This heater surrounds a 29 mm graphite crucible in ultra-high vacuum and has to bring its charge to 700 °C, for which about 350 W is allowed. The supply gives 40 V, and the push-on contacts in its circuit carry 13 A at most. Four boron nitride plates, 1 mm thick and drilled to suit, support it; their rear faces stand at 0, 42, 84 and 126 mm along the cell's axis. Valve rods reach out to radius 18 mm, and spacer beads begin at radius 21.3 mm. A heat shield lies at −15 mm and the next heater's first ring at 142 mm. Current arrives by two 1.5 mm tantalum leads that end side by side at −7.5 mm, at x = 19.6 mm and y = ±3.95 mm from the axis, and can be drilled for the wire. Production is 40 cells a year, with one such heater in each.

Supply voltage and contact rating set the resistance, and the room between rods and beads sets where the wire can run. I choose 0.8 mm tantalum wire in 26 straight passes on a 40 mm circle, which clears the rods by 1.6 mm. It is about 3.56 m long. Hot, that gives 0.65 µΩm × 3.56 m / 0.503 mm² = 4.6 Ω, so 40 V drives 8.7 A and 348 W. Wire of 1 mm would have only 2.9 Ω and draw over 13 A.

Cold, and on a supply without a current limit, the chosen wire would miss the contact rating too: 0.13 µΩm × 3.56 m / 0.503 mm² = 0.92 Ω, which would draw 43 A from 40 V, over three times what the contacts carry. I therefore ask whoever specifies the supply for one with a current limit, set to 9 A before the heater is first switched on. The cold wire then gets only 9 A × 0.92 Ω = 8.3 V, and the hot wire still takes its 8.7 A. Wire of 1 mm would depend on the limit even when hot.

An even number of passes brings both ends out at the rear, beside the two leads, where they are welded into sockets.

Annealed tantalum is soft enough to be bent into hairpins as it is threaded through the plates. Neighbouring passes are 4.7 mm apart, so each loop has a radius of 2.35 mm, nearly three wire diameters. The loops begin 1 mm beyond the end plates, so that no curve jams in a hole.

The model, in build123d:

```python
"""Crucible filament. The rear face of the first plate, 0 in the brief, is at z = 103.5 here."""

from math import asin, cos, degrees, radians, sin
from build123d import *

PIN_PITCH = 7.9
SHORT_BEAD = 15
LEAD_Y = PIN_PITCH / 2
BASE_Z = 65
BASE_T = 6
CAGE_Z = BASE_Z + BASE_T
RING_T = 1
LONG_BEAD = 41
GUIDE_T = 2
SHIELD_T = 0.5
WIRE_D = 0.8  # 4.6 ohms hot but 0.92 cold, so the supply needs a current limit of 9 A
LOOP = 1
CRUCIBLE_WIRE_R = 20
CRUCIBLE_PLACES = 26
CRUCIBLE_LEAD_END = 96
COLD_SOCKET = 4
SHIELD_Z = CAGE_Z + GUIDE_T + SHORT_BEAD
CRUCIBLE_RINGS = [SHIELD_Z + SHIELD_T + SHORT_BEAD + k * (LONG_BEAD + RING_T) for k in range(4)]


def circle_of(r, n, start=0):
    return [(r * cos(radians(start + 360 * k / n)), r * sin(radians(start + 360 * k / n))) for k in range(n)]


def wire_circle(r, n):
    """Where a filament passes through its rings; the first and last pass run on to its leads."""
    start = degrees(asin(LEAD_Y / r))
    return [circle_of(r, 1, start + k * (360 - 2 * start) / (n - 1))[0] for k in range(n)]


CRUCIBLE_PASSES = wire_circle(CRUCIBLE_WIRE_R, CRUCIBLE_PLACES)


def make_wire(path, d):
    with BuildPart() as wire:
        with BuildSketch(Plane(path @ 0, z_dir=path % 0)):
            Circle(d / 2)
        sweep(path=path)
    return wire.part


def filament_path(passes, rings, lead_end):
    """From the socket of one cold lead up and down through the rings, and back to its neighbour."""
    low, high, tail = rings[0] - LOOP, rings[-1] + RING_T + LOOP, lead_end - COLD_SOCKET
    with BuildLine() as path:
        Line((*passes[0], tail), (*passes[0], high))
        for k, (a, b) in enumerate(zip(passes, passes[1:])):
            z, other, way = (low, high, -1) if k % 2 else (high, low, 1)
            TangentArc((*a, z), (*b, z), tangent=(0, 0, way))
            Line((*b, z), (*b, tail if b == passes[-1] else other))
    return path.wire()


CRUCIBLE_FILAMENT = CRUCIBLE_PASSES, CRUCIBLE_RINGS, CRUCIBLE_LEAD_END


def make_filament(passes, rings, lead_end):
    return make_wire(filament_path(passes, rings, lead_end), WIRE_D)


result = make_filament(*CRUCIBLE_FILAMENT)
```
